- Purpose: ends the downward travel of a slider on a tripod's column, and so limits how far the legs spread.
- Datum: the column's lower end face. The column is 11.9 mm outside, with a 0.3 mm chamfer and an M8 x 1 inside thread 14 mm deep from the datum.
- The slider comes down over the column. Its lower face is a 16 mm ring with a 12 mm bore.
- Load: 110 N downward from the slider, when all three legs are fully loaded on a slippery table.
- When the legs are folded, their flat braces leave a 15.2 mm circle free around the axis.
- It must come off from below with a common hand tool, so that the slider can be serviced.
- Indoor use; quantity 800 a year.

A flanged plug does the job, turned from free-cutting brass C360 rod. Its M8 x 1 spigot is 9 mm long, with a relief at the shoulder so that the flange seats flat on the column.

The flange is 15 mm across, which just clears the folded braces, and stands 1.55 mm proud of the column all round, under the slider's face. It is 1 mm thick. The slider pushes it away from the column, so only the spigot holds it. With the load at its very edge, 4.3 mm out from the 6.4 mm thread relief, 110 N × 4.3 mm over π × 6.4 × 1² / 6 = 3.35 mm³ gives about 141 MPa. Half-hard rod of this brass, which typically yields at about 310 MPa, bears that about twice over; annealed rod, at about 125 MPa, would not do.

So thin a flange offers no grip for a spanner, so a 4 mm hexagon socket is broached 4 mm deep from below, after a pilot hole 5.5 mm deep. At the thread relief about 0.85 mm of wall is left outside the hexagon's corners. The flange's lower edge is chamfered for the fingers.

The model, in FreeCAD:

```python
"""End stop."""

import FreeCAD as App
import Part
from FreeCAD import Vector
from math import cos, pi, sin

PLAY = 0.1
RELIEF = 1.2  # how the threads end
BREAK = 0.3
M8 = 8
PITCHES = {M8: 1}
STOP_L = 9
STOP_D = 15
STOP_RIM_L = 1
STOP_HEX, STOP_HEX_DEPTH, STOP_DRILLED = 4, 4, 5.5  # key socket underneath

pitch = PITCHES[M8]
relief = max(RELIEF, 2 * pitch)
underside = Vector(0, 0, -STOP_RIM_L)

stop = Part.makeCone(STOP_D / 2 - BREAK, STOP_D / 2, BREAK, underside).fuse(
    Part.makeCylinder(STOP_D / 2, STOP_RIM_L - BREAK, Vector(0, 0, BREAK - STOP_RIM_L))
)

# a plain thread: chamfered at the tip, with a relief where it ends at a shoulder
tip = 0.7 * pitch
stud = Part.makeCylinder(M8 / 2 - 0.8 * pitch, relief).multiFuse([
    Part.makeCylinder(M8 / 2, STOP_L - relief - tip, Vector(0, 0, relief)),
    Part.makeCone(M8 / 2, M8 / 2 - tip, tip, Vector(0, 0, STOP_L - tip)),
])

drilled = Part.makeCylinder((STOP_HEX + PLAY) / 2, STOP_DRILLED, underside)

# for a 4 mm hexagon key
corner_r = (STOP_HEX + PLAY / 2) / cos(pi / 6) / 2
corners = [
    Vector(corner_r * cos(i * pi / 3), corner_r * sin(i * pi / 3), -STOP_RIM_L)
    for i in range(6)
]
hexagon = Part.Face(Part.makePolygon(corners + [corners[0]]))
socket = hexagon.extrude(Vector(0, 0, STOP_HEX_DEPTH))

result = stop.fuse(stud).removeSplitter().cut(drilled).cut(socket)
Part.show(result)
```
